When the owner takes a cat feeder's food parts away to wash, the index switch and cam underneath lie open to crumbs and drips. Design their cover. Datum: the feed shaft's axis and the top of the turret that carries them.

The turret's top is 41 x 20 mm with 4 mm corners and sides drafted 1°. Its centre lies 5.5 mm to +x. Holes for 2.2 mm screws from below are at (-10.6, 0) and (20.8, 5.5), and about 5 mm of thread stands above the top.

Inside, the switch is 5.8 high. Its case spans x 8.6 to 15.1 and y -8.4 to 4.4, and its terminals reach x 18.6 between y -7.3 and 3.3. The cam sweeps radius 7.9 up to 4.4 and must not climb off its shaft. Its 10 mm neck carries an O-ring of 1.5 mm cord, centred at 5.8, above a 12.2 mm shoulder that ends at 4.85. The cover must close this groove from above, 1.9 wide.

Above, a removable floor lies at 7.8 with a 14.4 mm hole; a rotor turns from 10.7 up. A food chute passes at y -12.5. Seal drag should stay near 10 N mm. 50,000 a year.

Height is tight: the switch ends at 5.8 and the floor begins at 7.8. The hood's roof is 1.5 mm thick, from 6.0 to 7.5, which leaves 0.2 and 0.3 mm. Its sides, also 1.5 mm, reach 2.5 mm down over the turret with 0.15 mm of clearance, so drips run off outside. In front they end about 0.8 mm short of the chute.

A collar hangs from the roof round the shaft. Its 12.67 mm bore squeezes the O-ring by 11 %, enough to seal with little drag; the drag is to be tested. The collar ends 0.4 mm above the cam, so the cam cannot climb. A lip above the O-ring closes its groove.

On top, a 14 mm collar rises to 9.1 through the floor's hole, so water on the roof must climb before it reaches the shaft.

Two 4.6 mm bosses take the screws from below, which leaves no screw on the washed side. It is an ABS moulding, with the O-ring's bore formed by the core.

The part in CadQuery (millimetres):

```python
"""Feed hood. The feed shaft's axis is z; heights are from the ground under the toy, so the turret's top is at 70.5."""

import math
import cadquery as cq

DRAFT = 1
SMALL_PILOT_D = 1.7
TURRET_X = 5.5
TURRET_W = 41
TURRET_L = 20
TURRET_Z = 70.5
CAM_Z = 72.1
CAM_T = 2.8
NECK_D = 10
DRIVE_Z = 80.2
ORING_CORD, ORING_Z, ORING_SQUEEZE, GLAND_W = 1.5, 76.3, 0.11, 1.9  # to run in food-grade grease; its drag is to be tested against the 10 N mm wanted
HOOD_WALL, HOOD_Z, HOOD_COLLAR_D = 1.5, 78, 14
HOOD_SCREWS = [(-10.6, 0), (20.8, 5.5)]


def tan(degrees):
    return math.tan(math.radians(degrees))


def turned(*path):
    """The solid that a section sweeps about z."""
    return cq.Workplane("XZ").polyline(path).close().revolve(360, (0, 0, 0), (0, 1, 0))


def pin(d, z0, z1, draft=DRAFT, lead=0.0):
    """A round boss or core pin, d across at z0 and drafted toward z1, where it may have a lead-in."""
    r, way = d / 2 - abs(z1 - z0) * tan(draft), math.copysign(1, z1 - z0)
    tip = [(r, z1 - way * lead), (r - lead, z1)] if lead else [(r, z1)]
    return turned((0, z0), (d / 2, z0), *tip, (0, z1))


def bore(d, z0, z1, lead=0.3, draft=0.6):
    """A cored hole from z0 to z1, d across at half its depth, with a lead-in at z0."""
    taper = abs(z1 - z0) / 2 * tan(draft)
    return turned((0, z0), (d / 2 + taper + lead, z0), (d / 2 + taper, z0 + math.copysign(lead, z1 - z0)), (d / 2 - taper, z1), (0, z1))


def pad(w, length, z0, z1, radius, draft=DRAFT):
    """A rib or block, w by length at z0 and drafted toward z1."""
    less = abs(z1 - z0) * tan(draft)
    start = cq.Sketch().rect(w, length).vertices().fillet(radius)
    end = cq.Sketch().rect(w - 2 * less, length - 2 * less).vertices().fillet(radius - less)
    return (
        cq.Workplane("XY", origin=(0, 0, z0))
        .placeSketch(start, end.moved(cq.Location(cq.Vector(0, 0, z1 - z0))))
        .loft(ruled=True)
    )


def turret(grow, z0, z1):
    """The feed motor's turret, placed from the feed shaft's axis and grown sideways from its top's size."""
    grow += (TURRET_Z - z0) * tan(DRAFT)
    return pad(TURRET_W + 2 * grow, TURRET_L + 2 * grow, z0, z1, 4 + grow).translate((TURRET_X, 0, 0))


rim_z, inner_z, lip_z = TURRET_Z - 2.5, HOOD_Z - HOOD_WALL, ORING_Z + GLAND_W / 2
seal_d = NECK_D + 2 * (1 - ORING_SQUEEZE) * ORING_CORD
hood = (
    turret(0.15 + HOOD_WALL, rim_z, HOOD_Z)
    .faces(">Z").edges().fillet(1.5)
    .cut(turret(0.15, rim_z, inner_z))
    .union(pin(HOOD_COLLAR_D, HOOD_Z, DRIVE_Z - 0.6, lead=0.4))
    .union(pin(seal_d + 2.6, inner_z, CAM_Z + CAM_T + 0.4))
    .cut(bore(seal_d, CAM_Z + CAM_T + 0.4, lip_z))
    .cut(pin(NECK_D + 0.5, lip_z, DRIVE_Z))
)
for x, y in HOOD_SCREWS:
    hood = hood.union(pin(4.6, inner_z, TURRET_Z).translate((x, y, 0)))
    hood = hood.cut(bore(SMALL_PILOT_D, TURRET_Z, inner_z + 0.2, 0.2).translate((x, y, 0)))

result = hood
```
